Inside a desk robot, a 9 g servo stands upright in front of the rear cover and drives the neck through gears, whose distance has to be exact. Measured from the middle of the servo at the underside of its lugs, its body is 22.8 × 12.2 mm, three 0.9 mm wires leave one end of it 11.9 mm down, the lugs span 32.2 mm with holes 28 mm apart for 2.2 mm tapping screws, and the cover's inner face lies 23 mm behind, with M2.5 screw holes 25 mm apart and two 3 mm pegs 12 mm apart, 2.4 mm high, all 3.4 mm up. A push button's nut, 18 mm across flats and 2.5 mm thick, sits on the cover 13.4 mm down; at stall the gears push with 25 N to front or back and 10 N sideways, 13.7 mm up, and 100 are needed a year.

The servo has to be held close to its lugs, and it can't drop in from above, as its wires are too thick for the 0.6 mm at most between body and leg. So the bracket is an angle with a forked foot, open to the front, where the servo slides in with its wires under the leg. It is solid PLA, printed fork down, which puts the layers along the fork's legs.

The legs are 5.1 mm wide and 4 mm thick, either side of a 23.4 mm gap. At stall the gears tip the servo with 25 × 13.7 = 343 N mm, half on each leg. Even if all of it reached the section beside the screw hole, 3.4 mm wide, the stress would be 172 / (3.4 × 4² / 6) = 19 MPa, against about 50 for PLA.

The wall is 3.6 mm thick, with pockets 1.6 mm deep that keep the nuts from turning. One peg enters a round hole and sets the gears' distance. The other has a slot, so that errors in spacing don't jam it.

Under the wall, a round cut clears the corners of the button's nut.

CAD program (FreeCAD, mm):

```python
"""Servo bracket. An angle with a forked foot; its origin is in the middle of the servo, at the underside of the lugs, and its wall lies on the torso cover."""

import math
import FreeCAD as App
import Part
from FreeCAD import Vector

play = 0.3
glue_gap = 0.2
push_fit = 0.2
lead = 0.4  # clearance round the button's nut
wall = 1.6
torso_h = 60
neck_gap = 5
tube_l = 25.5
tab_t = 2
tube_end = torso_h + neck_gap + wall + tab_t - tube_l
ring_t = 4
pinion_t = 5
servo_l = 22.8
tower_top = 10.8
servo_holes = 28
bracket_t, bracket_w, bracket_h, bracket_reach, bracket_holes, bracket_hole_z = 2, 33.6, 7.6, 23, 25, 34.8
fork_t, fork_tip, nut_pocket = 4, 4.5, 1.6  # the fork bears the servo's stall torque
bracket_peg_d = 3
bracket_pegs = 12
pinion_z = tube_end - (pinion_t - ring_t) / 2
pinion_lift = 0.4  # over the servo's tower
servo_z = pinion_z - pinion_lift - tower_top
button_z = 18
m25_hole = 2.9
tapping_pilot = 1.7
button_nut_size = (18, 2.5)
m25_nut_size = (5, 2)

gap = servo_l + 2 * play
leg_w = (bracket_w - gap) / 2
back = Vector(0, -1, 0)  # from the torso cover towards the servo

# forked foot
slot_y = bracket_reach - 2 * bracket_t - gap / 2
outline = Part.makePolygon([
    Vector(gap / 2, slot_y, 0),
    Vector(gap / 2, -fork_tip, 0),
    Vector(bracket_w / 2, -fork_tip, 0),
    Vector(bracket_w / 2, bracket_reach, 0),
    Vector(-bracket_w / 2, bracket_reach, 0),
    Vector(-bracket_w / 2, -fork_tip, 0),
    Vector(-gap / 2, -fork_tip, 0),
    Vector(-gap / 2, slot_y, 0),
])
slot_end = Part.Arc(Vector(-gap / 2, slot_y, 0), Vector(0, slot_y + gap / 2, 0), Vector(gap / 2, slot_y, 0))
foot = Part.Face(Part.Wire(outline.Edges + [slot_end.toShape()])).extrude(Vector(0, 0, -fork_t))
tip_edges = [e for e in foot.Edges
             if abs(e.CenterOfMass.y + fork_tip) < 1e-3 and abs(e.CenterOfMass.z + fork_t / 2) < 1e-3]
foot = foot.makeFillet(leg_w / 2 - 0.1, tip_edges)
for x in (-servo_holes / 2, servo_holes / 2):
    foot = foot.cut(Part.makeCylinder(tapping_pilot / 2, fork_t, Vector(x, 0, -fork_t)))

# clears the corners of the button's nut
foot = foot.cut(Part.makeCylinder(button_nut_size[0] / math.sqrt(3) + lead, button_nut_size[1] + lead,
                                  Vector(0, bracket_reach, button_z - servo_z), back))

# wall on the torso cover
plate_t = bracket_t + nut_pocket
hole_z = bracket_hole_z - servo_z
plate = Part.makeBox(bracket_w, plate_t, bracket_h, Vector(-bracket_w / 2, bracket_reach - plate_t, 0))
top_edges = [e for e in plate.Edges
             if e.CenterOfMass.z > bracket_h - 1e-3 and abs(e.CenterOfMass.x) > bracket_w / 2 - 1e-3]
plate = plate.makeFillet(2, top_edges)
for x in (-bracket_holes / 2, bracket_holes / 2):
    plate = plate.cut(Part.makeCylinder(m25_hole / 2, plate_t, Vector(x, bracket_reach, hole_z), back))

# a hole and a slot for the cover's pegs
peg_r = (bracket_peg_d + push_fit) / 2
plate = plate.cut(Part.makeCylinder(peg_r, plate_t, Vector(bracket_pegs / 2, bracket_reach, hole_z), back))
x1, x2 = -bracket_pegs / 2 - play, -bracket_pegs / 2 + play
a = Vector(x1, bracket_reach, hole_z - peg_r)
b = Vector(x2, bracket_reach, hole_z - peg_r)
c = Vector(x2, bracket_reach, hole_z + peg_r)
d = Vector(x1, bracket_reach, hole_z + peg_r)
peg_slot = Part.Wire([
    Part.LineSegment(a, b).toShape(),
    Part.Arc(b, Vector(x2 + peg_r, bracket_reach, hole_z), c).toShape(),
    Part.LineSegment(c, d).toShape(),
    Part.Arc(d, Vector(x1 - peg_r, bracket_reach, hole_z), a).toShape(),
])
plate = plate.cut(Part.Face(peg_slot).extrude(back * plate_t))

# pockets hold the nuts
nut_r = (m25_nut_size[0] + glue_gap) / 2 / math.cos(math.radians(30))
for x in (-bracket_holes / 2, bracket_holes / 2):
    corners = [Vector(x + nut_r * math.cos(math.radians(angle)),
                      bracket_reach - bracket_t,
                      hole_z + nut_r * math.sin(math.radians(angle)))
               for angle in range(30, 390, 60)]
    pocket = Part.Face(Part.makePolygon(corners + [corners[0]])).extrude(back * nut_pocket)
    plate = plate.cut(pocket)

result = foot.fuse(plate).removeSplitter()
Part.show(result)
```
